On a hand shear, this piece carries the sheet clamp's cantilever beam from the pivot housing, across the top of the arm's turning hub (radius 55 mm). In mm from the pivot (x along the cut, y back, z up), the housing's top is at z=83 from y=58 to 90, with M16 threads at (-16, 74) and (44, 74) and a 10 mm dowel at (14, 74); the beam's top is at z=81 from y=-57 to -22, with an M16 thread at (14, -39.5) and 10 mm dowels at (-12, -39.5) and (56, -39.5). Clamping pushes the beam up with 1,300 N at x=631, and the beam must stay parallel to the cut.

The clamp force acts far out to one side, so the bridge is mainly twisted: 1,300 × (631 - 14) = 802,000 Nmm. A flat 110 × 20 mm section, 18 mm thick over the housing, takes this at 802,000 / (0.3 × 110 × 18²) = 75 MPa, well within S355.

It is sawn from flat bar to 147 mm and milled, which needs no pattern. The underside stands at z=81, leaving 26 mm over the hub.

Over the housing the underside is cut back 2 mm. That matches the two seat heights and leaves a shoulder against the housing's front face. The shoulder and three 10 mm dowels keep the beam parallel to the cut; the three bolts, in 17.5 mm clearance holes, only clamp. The dowel holes here are full size, since the dowels are gripped in the housing and the beam.

The model, in FreeCAD:

```python
"""Bridge. x and y run from the pivot; z = 0 is the underside over the hub, 81 mm above the pivot."""

import FreeCAD as App
import Part
from FreeCAD import Vector

HOUSING_FACE, HOUSING_BACK = 58, 90
BRIDGE_X = (-41, 69)
BRIDGE_T = 20
BRIDGE_BOLTS = [(-16, 74), (44, 74), (14, -39.5)]
BRIDGE_STEP, BRIDGE_DOWELS = 2, [(14, 74), (-12, -39.5), (56, -39.5)]  # a shoulder and ISO 8734 10 m6 dowels keep the hold-down parallel to the cut
BEAM_FRONT = -57


def block(x, y, z):
    return Part.makeBox(x[1] - x[0], y[1] - y[0], z[1] - z[0], Vector(x[0], y[0], z[0]))


def hole(x, y, radius):
    return Part.makeCylinder(radius, BRIDGE_T + 2, Vector(x, y, -1))


bridge = block(BRIDGE_X, (BEAM_FRONT, HOUSING_BACK), (0, BRIDGE_T))
for x, y in BRIDGE_BOLTS:
    bridge = bridge.cut(hole(x, y, 17.5 / 2))
for x, y in BRIDGE_DOWELS:
    bridge = bridge.cut(hole(x, y, 10 / 2))
bridge = bridge.cut(block(BRIDGE_X, (HOUSING_FACE, HOUSING_BACK), (0, BRIDGE_STEP)))

result = bridge.removeSplitter()
Part.show(result)
```
